This gear sits in the middle of a micro servo's train, under the output gear, and spins freely on the sensor's brass shaft, Ø1.3 mm. Z starts at the collar below it.

- Collar: radius 1.1 to 1.8 mm, over 220°.
- Output gear: its underside, round a Ø1.5 hole, is at Z 3.15. A thumb may push it down with 50 N, and this gear must pass the push to the collar.
- Driver: 9 teeth, module 0.2, shift +0.4, tip Ø2.34, Z -0.2 to 1.25.
- Driven wheel: 20 teeth, module 0.3, shift -0.3, tip Ø6.3, Z 1.3 to 2.9.
- Both mates are on one axis, 4.2 mm away; 20° pressure angle, backlash 0.02.
- The case is 7.06 mm wide inside, centred on the shaft.
- Stall torque is 9.9 mN·m. Play adds to the servo's free play.
- 200,000 a year, greased.

The mates fix 33 teeth at module 0.2 below and 8 at module 0.3 above. The wheel's 6.8 mm tips leave 0.13 mm to each case wall, so this is the largest wheel that the case takes.

The wheel is 1.0 mm thick, and the pinion above it 2.05 mm long, right across its mate. The whole gear is 3.05 mm high, with 0.05 mm free at each end. A push closes these gaps and goes straight down through the gear: the pinion's end, teeth included, bears on 5.1 - 1.8 = 3.3 mm² round the hole above it, so 50 / 3.3 = 15 MPa, a third of the 45 MPa at which damp PA6 yields.

The bore is 1.33 mm. I keep its play to 0.03 mm, because here it shows at the output. That leaves 0.31 mm under the pinion's roots, with the shaft behind it.

The three gate wells in the underside begin 1.95 mm from the axis, outside the collar, so the gear runs on clean plastic.

The part in build123d (millimetres):

```python
"""Third gear. Z = 0 here is its underside, which is at Z 0.05 from the collar with the end play shared equally."""

from math import acos, cos, degrees, hypot, radians, sin, sqrt, tan
from build123d import *

END_PLAY, RUN_PLAY = 0.05, 0.03  # at each end of a gear, and on its axle's diameter: precision moulding, with core pins lapped to size
STAGES = [
    (9, 22, 0.2, 0.4, 2.32, 4.64, 0.6, 0.04),
    (8, 32, 0.2, 0.5, 2.14, 6.6, 0.6, 0.03),
    (9, 33, 0.2, 0.4, 2.34, 6.8, 1, 0.02),
    (8, 20, 0.3, 0.3, 3.17, 6.3, 1.6, 0.02),
    (8, 20, 0.3, 0.2, 3.15, 6.32, 2.9, 0.01),
]
PINION_TEETH, WHEEL_TEETH, MODULE, SHIFT, PINION_TIP_D, WHEEL_TIP_D, FACE, BACKLASH = zip(*STAGES)
CENTRES = [module * (pinion + wheel) / 2 for pinion, wheel, module, *_ in STAGES]
PRESSURE_ANGLE = 20
TIP_CLEARANCE = 0.25  # in modules
GATES, GATE_INSET, GATE_WELL_D, GATE_WELL = 3, 1.1, 0.7, 0.2  # wells for the gate stubs, so far inside each wheel's tips
LOW_WHEEL_Z, WHEEL_GAP = 11.75, 0.25
WHEEL_Z = [LOW_WHEEL_Z + FACE[1] + WHEEL_GAP] + [LOW_WHEEL_Z + sum(FACE[1:n]) + (n - 1) * WHEEL_GAP for n in range(1, len(STAGES))]
GEAR_FOOT = [LOW_WHEEL_Z, *WHEEL_Z[1:4]]
GEAR_TOP = [WHEEL_Z[0] + FACE[0], WHEEL_Z[3] - END_PLAY, WHEEL_Z[4] - END_PLAY, WHEEL_Z[4] + FACE[4]]
PIN_CHAMFER = 0.1
POT_SHAFT_D = 1.3
UP = (Align.CENTER, Align.CENTER, Align.MIN)


def level(z):
    return Plane.XY.offset(z)


def polar(radius, angle):
    return radius * cos(radians(angle)), radius * sin(radians(angle))


def half_tooth(stage, teeth, shift, r):
    """Half the angle that an involute tooth fills at radius r."""
    pitch_r, pressure = teeth * MODULE[stage] / 2, radians(PRESSURE_ANGLE)
    thickness = MODULE[stage] * (radians(90) + 2 * shift * tan(pressure)) - BACKLASH[stage] / 2
    roll = acos(pitch_r * cos(pressure) / r)
    return degrees(thickness / (2 * pitch_r) + tan(pressure) - pressure - tan(roll) + roll)


def tooth_plan(stage, teeth, shift, tip_r, mate_teeth, mate_r):
    """Involute spur gear with one tooth on +X; under the working flank it follows the path of the mate's tip, and ends in a round root."""
    centres, pressure, step, ratio = CENTRES[stage], radians(PRESSURE_ANGLE), 360 / teeth, mate_teeth / teeth
    base_r = teeth * MODULE[stage] / 2 * cos(pressure)
    start_r = hypot(base_r, centres * sin(pressure) - sqrt(mate_r ** 2 - (base_r * ratio) ** 2))
    deep_r = centres - mate_r
    root_r = deep_r - TIP_CLEARANCE * MODULE[stage]

    def root_point(share):
        r = deep_r + share * (start_r - deep_r)
        here, there = (acos((centres ** 2 + a ** 2 - b ** 2) / (2 * centres * a)) for a, b in ((r, mate_r), (mate_r, r)))
        swept = degrees(abs(here - there * ratio) + BACKLASH[stage] / (2 * r)) + ratio * half_tooth(stage, mate_teeth, -shift, mate_r)
        return r, step / 2 - swept

    flank = [start_r + (tip_r - start_r) * (n / 4) ** 2 for n in range(5)]
    points = [root_point(0.3), root_point(0.6), *[(r, half_tooth(stage, teeth, shift, r)) for r in flank]]
    (foot_r, foot), (_, land) = points[0], points[-1]
    with BuildSketch() as plan:
        with BuildLine():
            for at in (k * step for k in range(teeth)):
                for side, n in ((side, n) for side in (-1, 1) for n in (0, 2, 4)):
                    ThreePointArc(*[polar(r, at + side * angle) for r, angle in points[n:n + 3]])
                ThreePointArc(*[polar(tip_r, at + side * land) for side in (-1, 0, 1)])
                ThreePointArc(polar(foot_r, at + foot), polar(root_r, at + step / 2), polar(foot_r, at + step - foot))
        make_face()
    return plan.sketch


def wheel_plan(stage):
    return tooth_plan(stage, WHEEL_TEETH[stage], -SHIFT[stage], WHEEL_TIP_D[stage] / 2, PINION_TEETH[stage], PINION_TIP_D[stage] / 2)


def pinion_plan(stage):
    return tooth_plan(stage, PINION_TEETH[stage], SHIFT[stage], PINION_TIP_D[stage] / 2, WHEEL_TEETH[stage], WHEEL_TIP_D[stage] / 2)


def gate_spots(stage):
    """Where a wheel is gated: in a ring outside the face that it runs on."""
    return [polar(WHEEL_TIP_D[stage] / 2 - GATE_INSET, 360 * k / GATES) for k in range(GATES)]


def rims(part, z, radius):
    """The circular edges of that radius round the Z axis at height z."""
    return [e for e in part.edges().filter_by(GeomType.CIRCLE) if abs(e.radius - radius) < 0.01 and (e.arc_center - (0, 0, z)).length < 0.001]


stage = 2
bore_d = POT_SHAFT_D + RUN_PLAY

with BuildPart() as gear:
    extrude(wheel_plan(stage), FACE[stage])
    with BuildSketch(level(FACE[stage])):
        add(pinion_plan(stage + 1))
    extrude(amount=GEAR_TOP[stage] - GEAR_FOOT[stage] - FACE[stage])
    with Locations(gate_spots(stage)):
        Cylinder(GATE_WELL_D / 2, GATE_WELL, align=UP, mode=Mode.SUBTRACT)
    Hole(bore_d / 2)
    chamfer(rims(gear, 0, bore_d / 2), PIN_CHAMFER)

result = gear.part
```
